Design the through shaft of an enclosed right-angle gearbox: 158 N m at 1,800 rpm, either direction, 3,000 a year. Zero is where the two shaft axes cross; plus is toward the customer's end.

- Bevel gear: 26 mm bore, from -27.5 to -58 mm, pressed on from the minus end. Its key is 6.35 mm square and 28.6 mm long.
- Tooth load at -30.3 mm: 5.2 kN tangential, 1.3 kN radial, 1.3 kN thrust toward minus.
- Two bearing cones, 25.4 mm bore, 14.73 mm wide, with inner faces at -58 and +58 mm. Load centres are at about ±61 mm.
- The pinion's teeth come within 22.7 mm of the axis.
- A plug closes the minus end at -76.2 mm.
- Seal lip at about +78 mm, 25.4 mm nominal, running in oil with dust outside.
- Customer's hub: 1 in bore, from +81 to +138.15 mm, with a 1/4 x 1/8 in keyseat to ANSI B17.1.

A long shaft with small steps suits turning from bar. Tempered 42CrMo4 gives strength throughout; only the seal track is induction hardened, against wear by the lip and dust.

A 31 mm collar runs from -27.5 to +58 mm. One end locates the gear and the other the bearing cone. It leaves 7.2 mm to the pinion's teeth.

The gear seat is 26.04 mm and the journals 25.44 mm, each 0.04 mm tight. The gear therefore passes over the minus journal with 0.56 mm to spare. The keyed end is 25.38 mm, so the other cone slides along it freely.

The gear-side bearing carries about 4.1 kN, 31 mm from the teeth: 127 N m of bending. In the 22.4 mm core under the gear's keyseat that gives about 115 MPa, plus about 70 MPa in torsion. Torque at the keyed end gives 78 MPa in its 21.8 mm core. Both keyseats lie in line, and shoulders have 0.8 mm radii.

CAD program (FreeCAD, mm):

```python
"""Cross shaft."""

from math import radians, sqrt, tan
import FreeCAD as App
import Part
from FreeCAD import Vector

INCH = 25.4
LEAD, DRILL_TIP = 0.5, 140
JOURNAL_PRESS = 0.04
SEAT = 63
SMALL_BORE, SMALL_CONE = INCH, 14.73
SHIM_T = 0.2
THIN_SHIM_T = 0.15
BOSS_H = 17.5
FLANGE_AT = SEAT + SHIM_T + 2 * THIN_SHIM_T
BOSS_AT = FLANGE_AT + BOSS_H
GEAR_FRONT = 27.5
GEAR_BORE = 26
HUB_END = 58
SHAFT_D, SHAFT_END, END_CHAMFER = INCH - 0.02, BOSS_AT + 2.25 * INCH, 1.5
SHAFT_TIP = [(SHAFT_D / 2, SHAFT_END - END_CHAMFER), (SHAFT_D / 2 - END_CHAMFER, SHAFT_END)]
KEY_W, KEY_PLAY, KEYSEAT_L, KEYSEAT_BREAK = INCH / 4, 0.05, 55, 0.25
KEYSEAT_W = KEY_W + KEY_PLAY / 2
key_floor = lambda d: (sqrt(d**2 - KEY_W**2) - KEY_W) / 2
END_KEYSEAT = (key_floor(INCH), SHAFT_END + KEY_W, SHAFT_END - KEYSEAT_L + KEY_W / 2)  # floor, and the centres of its round ends
KEYSEAT_LIP = sqrt(SHAFT_D**2 - KEYSEAT_W**2) / 2 - KEYSEAT_BREAK  # where its flanks end and the chamfer of their edges begins
END_TAP, END_PITCH, END_MOUTH = 5, 0.8, 6
END_DRILL, END_DEPTH = 4.2, 10
JOURNAL_D, GEAR_SEAT_D = (bore + JOURNAL_PRESS for bore in (SMALL_BORE, GEAR_BORE))
COLLAR_D, SHOULDER_R, CENTRE_D, CROSS_TAIL = 31, 0.8, 4, HUB_END + SMALL_CONE + 1
KEY_L = 1.125 * INCH
KEY_FLOOR = key_floor(GEAR_BORE)
GEAR_KEYSEAT = (KEY_FLOOR, -GEAR_FRONT - KEY_L, -GEAR_FRONT)


def half_section(*corners):
    """A face to revolve about z, from corners (r, z) or, where square, (r, z, fillet radius)."""
    points = [Vector(c[0], 0, c[1]) for c in corners]
    curves = []
    last = points[0]
    for i in range(1, len(corners)):
        corner = points[i]
        if len(corners[i]) == 3:
            radius = corners[i][2]
            back = (points[i - 1] - corner).normalize()
            ahead = (points[i + 1] - corner).normalize()
            start, end = corner + back * radius, corner + ahead * radius
            middle = corner + (back + ahead) * (radius * (1 - sqrt(0.5)))
            curves += [Part.LineSegment(last, start), Part.Arc(start, middle, end)]
            last = end
        else:
            curves.append(Part.LineSegment(last, corner))
            last = corner
    curves.append(Part.LineSegment(last, points[0]))
    return Part.Face(Part.Wire([c.toShape() for c in curves]))


def revolve(face):
    return face.revolve(Vector(0, 0, 0), Vector(0, 0, 1), 360)


def point(d, angle=DRILL_TIP):
    """Length of a drill's or countersink's cone."""
    return d / 2 / tan(radians(angle / 2))


def drill_depth(depth, pitch):
    return depth + 3 * pitch


def tapped_hole(d, pitch, drill, depth, mouth, angle=90):
    """A blind thread below z = 0, with its countersink and the drilled hole beneath it."""
    floor = -drill_depth(depth, pitch)
    return revolve(half_section((0, 0), (mouth / 2, 0), (d / 2, -point(mouth - d, angle)), (d / 2, -depth), (drill / 2, -depth),
                                (drill / 2, floor), (0, floor - point(drill))))


def cross_shaft_outline():
    """Corners (r, z) from the blind end to the keyed end; the gear passes clear over the cone's journal, and seats on the collar"""
    journal, seat, collar = JOURNAL_D / 2, GEAR_SEAT_D / 2, COLLAR_D / 2
    return [(journal - LEAD, -CROSS_TAIL), (journal, 2 * LEAD - CROSS_TAIL), (journal, LEAD - HUB_END), (seat, 3 * LEAD - HUB_END),
            (seat, -GEAR_FRONT, SHOULDER_R), (collar, -GEAR_FRONT), (collar, HUB_END), (journal, HUB_END, SHOULDER_R), (journal, CROSS_TAIL),
            (SHAFT_D / 2, CROSS_TAIL + 1), *SHAFT_TIP]


def keyseat_outline(level, a, b, width=KEYSEAT_W):
    r = width / 2
    low, high = min(a, b), max(a, b)
    p1, p2 = Vector(level, -r, low), Vector(level, -r, high)
    p3, p4 = Vector(level, r, high), Vector(level, r, low)
    return Part.Wire([
        Part.LineSegment(p1, p2).toShape(),
        Part.Arc(p2, Vector(level, 0, high + r), p3).toShape(),
        Part.LineSegment(p3, p4).toShape(),
        Part.Arc(p4, Vector(level, 0, low - r), p1).toShape(),
    ])


def keyed_shaft(outline, *keyseats):
    """A shaft between centres, with its keyseats in line; the edges of the open one are broken."""
    start = outline[0][1]
    shaft = revolve(half_section((0, start + point(CENTRE_D, 60)), (CENTRE_D / 2, start), *outline, (0, SHAFT_END)))
    hole = tapped_hole(END_TAP, END_PITCH, END_DRILL, END_DEPTH, END_MOUTH, 60)
    shaft = shaft.cut(hole.translated(Vector(0, 0, SHAFT_END)))
    for keyseat in keyseats:
        shaft = shaft.cut(Part.Face(keyseat_outline(*keyseat)).extrude(Vector(COLLAR_D / 2, 0, 0)))
    chamfer = Part.makeLoft([
        keyseat_outline(KEYSEAT_LIP, *END_KEYSEAT[1:]),
        keyseat_outline(KEYSEAT_LIP + KEY_W / 2, *END_KEYSEAT[1:], KEYSEAT_W + KEY_W),
    ], True, True)
    return shaft.cut(chamfer).removeSplitter()


result = keyed_shaft(cross_shaft_outline(), END_KEYSEAT, GEAR_KEYSEAT)
Part.show(result)
```
